In a flat servo, one reduction wheel has to turn above a fixed bridge that stands up into it. Take heights from the underside of the wheel. The bridge is 5.9 mm across up to 1.0 mm, then 4.7 mm, and ends in a brass thrust face at 2.7 mm. A pinion 9.0 mm to the side drives the wheel: 11 teeth of module 0.3, 20 degrees, shifted outward by 0.4 module, from -0.4 to 1.55 mm. Other gears sweep over the rim below -0.4 and above 1.6 mm, and over the hub above 5.2 mm. The wheel carries a nickel-plated 15-tooth pinion of module 0.3, 20 degrees, shifted outward by 0.3 module, whose toothed stub, 4.8 mm across, enters from above, passes on 0.10 N m at stall and runs on the pin. 30,000 a year, greased, up to 1,460 rpm.

With a bridge in the middle, a flat wheel cannot reach its pin, so I make a bell: teeth round the foot, and a roof above the bridge that holds the pinion.

The rim has 49 teeth, shifted inward by 0.4 module to keep the 9.0 mm centres. Its face is 1.2 mm, which leaves 0.4 mm to the gears above and below. The bell is bored 6.5 mm, 0.3 mm clear of the bridge all round, and 8.4 mm outside, so its wall is 0.95 mm. It is 4.8 mm high, 0.4 below the next gear.

The roof is 1.9 mm thick and broached to the form of the pinion's stub, so teeth carry the torque and a 0.01 mm press need only centre. The material is 7075-T6, nickel-plated. The bore leaves room for that, since 0.005 mm of nickel on each face of bore and stub closes the fit by 0.02 mm. Broached 4.79 mm across, with 0.01 mm of play on the flanks, it would end with a 0.03 mm press and a 0.01 mm squeeze. So I broach it 4.81 mm across, with 0.02 mm of play on the flanks; once plated, the press is 0.01 mm and the flanks just touch. Hub, rim and bore are turned in one holding, so they run true; then the bell is sunk from the back, the bore broached and the rim hobbed.

CAD program (CadQuery, mm):

```python
"""Second wheel. A bell that stands over the deck's bridge, with its teeth round the rim."""

from math import acos, cos, pi, radians, sin, tan
import cadquery as cq

RIB_WALL = 0.8
PRESSURE_ANGLE, PINION_BACKLASH = 20, 0.01
STAGES = [
    dict(module=0.3, pinion=10, wheel=50, face=0.8, shift=0.4, backlash=0.06),  # motor to first gear
    dict(module=0.3, pinion=11, wheel=49, face=1.2, shift=0.4, backlash=0.05),  # first to second
    dict(module=0.3, pinion=15, wheel=45, face=1.9, shift=0.3, backlash=0.04),  # second to third
    dict(module=0.5, pinion=11, wheel=31, face=3.2, shift=0.4, backlash=0.06),  # third to output
]
PINIONS = [dict(module=s["module"], teeth=s["pinion"], shift=s["shift"], backlash=PINION_BACKLASH) for s in STAGES]
WHEELS = [dict(module=s["module"], teeth=s["wheel"], shift=-s["shift"], backlash=round(s["backlash"] - PINION_BACKLASH, 2)) for s in STAGES]
FACES = [s["face"] for s in STAGES]
Z_DECK = 13.1
DECK_T = 1.0
Z_DECK_TOP = Z_DECK + DECK_T
END_FLOAT = 0.15  # in all, of the gears on each pin and of the output
GEAR_GAP, WALL_GAP = 0.4, 0.3  # between the faces of gears that overlap, and from a gear to the case
BUSH_PROUD = 0.15
PIP_H = 0.1
CENTRE_PLAY, SHORT_PLAY = END_FLOAT / 3, END_FLOAT / 2  # the float as drawn, shared among the rubbing faces on each pin
Z_DECK_THRUST = Z_DECK_TOP + BUSH_PROUD  # face of the bush
Z_FIRST_WHEEL = Z_DECK_THRUST + CENTRE_PLAY + PIP_H
Z_SECOND_WHEEL = Z_FIRST_WHEEL + FACES[0] + GEAR_GAP
Z_THIRD_PINION = Z_SECOND_WHEEL + FACES[1] + GEAR_GAP
Z_THIRD_WHEEL = Z_THIRD_PINION + FACES[3] + GEAR_GAP
Z_SECOND_PINION = Z_THIRD_WHEEL - GEAR_GAP
BUSH_L = 1.7
STUB_DS, WHEEL_BORES = [3.7, 4.8, 6], [3.2, 4.3, 5.2]
STUB_PLAY, STUB_FLANK_PLAY = 0.01, 0.02  # before plating, on the diameter and across each tooth; 0.005 of nickel on every face leaves a press of 0.01 and no flank play
LEAD_IN = 0.1
MOTOR_PINION_L = 1.4
BELL_D, BELL_BORE = 8.4, 6.5
Z_MOTOR_PINION = Z_FIRST_WHEEL + (FACES[0] - MOTOR_PINION_L) / 2
Z_BRIDGE_ROOF = Z_MOTOR_PINION + MOTOR_PINION_L + WALL_GAP
Z_SHORT_PIN = Z_BRIDGE_ROOF + RIB_WALL
Z_BRIDGE_THRUST = Z_SHORT_PIN + BUSH_L
Z_BELL_ROOF = Z_BRIDGE_THRUST + SHORT_PLAY + PIP_H
BELL_DEPTH = Z_BELL_ROOF - Z_SECOND_WHEEL


def polar(radius, angle):
    return radius * cos(angle), radius * sin(angle)


def tip_diameter(module, teeth, shift, **_):
    return module * (teeth + 2 + 2 * shift)


def gear_outline(module, teeth, shift, backlash):
    """Involute spur teeth, one of them on +x. Each flank is an arc through three points of the involute, and the root is rounded."""
    pressure = radians(PRESSURE_ANGLE)
    base = module * teeth / 2 * cos(pressure)
    tip = tip_diameter(module, teeth, shift) / 2
    root = tip - 2.25 * module
    heel = root + 0.25 * module
    foot = max(base, heel)
    thickness = module * (pi / 2 + 2 * shift * tan(pressure)) - backlash

    def half_tooth(radius):
        local = acos(min(base / radius, 1))
        return thickness / (module * teeth) + tan(pressure) - pressure - tan(local) + local

    middle = (foot + tip) / 2
    pitch = 2 * pi / teeth
    foot_angle, middle_angle, tip_angle = half_tooth(foot), half_tooth(middle), half_tooth(tip)
    outline = cq.Workplane("XY").moveTo(*polar(heel, -foot_angle))
    for k in range(teeth):
        turn = k * pitch
        if foot > heel:
            outline = outline.lineTo(*polar(foot, turn - foot_angle))
        outline = (
            outline
            .threePointArc(polar(middle, turn - middle_angle), polar(tip, turn - tip_angle))
            .threePointArc(polar(tip, turn), polar(tip, turn + tip_angle))
            .threePointArc(polar(middle, turn + middle_angle), polar(foot, turn + foot_angle))
        )
        if foot > heel:
            outline = outline.lineTo(*polar(heel, turn + foot_angle))
        outline = outline.threePointArc(polar(root, turn + pitch / 2), polar(heel, turn + pitch - foot_angle))
    return outline.close()


def seat_broach(stage, length):
    """A wheel's broached bore: the stub of the next stage's pinion, with its gaps filled up to the drilled hole."""
    teeth = gear_outline(**{**PINIONS[stage + 1], "backlash": PINION_BACKLASH - STUB_FLANK_PLAY})
    return (
        teeth.extrude(length)
        .intersect(cq.Workplane("XY").circle((STUB_DS[stage] + STUB_PLAY) / 2).extrude(length))
        .union(cq.Workplane("XY").circle(WHEEL_BORES[stage] / 2).extrude(length))
    )


BELL_H = Z_SECOND_PINION - Z_SECOND_WHEEL

wheel = (
    gear_outline(**WHEELS[1])
    .extrude(FACES[1])
    .union(cq.Workplane("XY").circle(BELL_D / 2).extrude(BELL_H))
    .faces(">Z").edges().chamfer(3 * LEAD_IN)
    .cut(cq.Workplane("XY").circle(BELL_BORE / 2).extrude(BELL_DEPTH))
    .faces(">Z").workplane(origin=(0, 0, BELL_H))
    .cskHole(WHEEL_BORES[1], WHEEL_BORES[1] + 2 * LEAD_IN, 90)
    .cut(seat_broach(1, BELL_H))
)

result = wheel
```
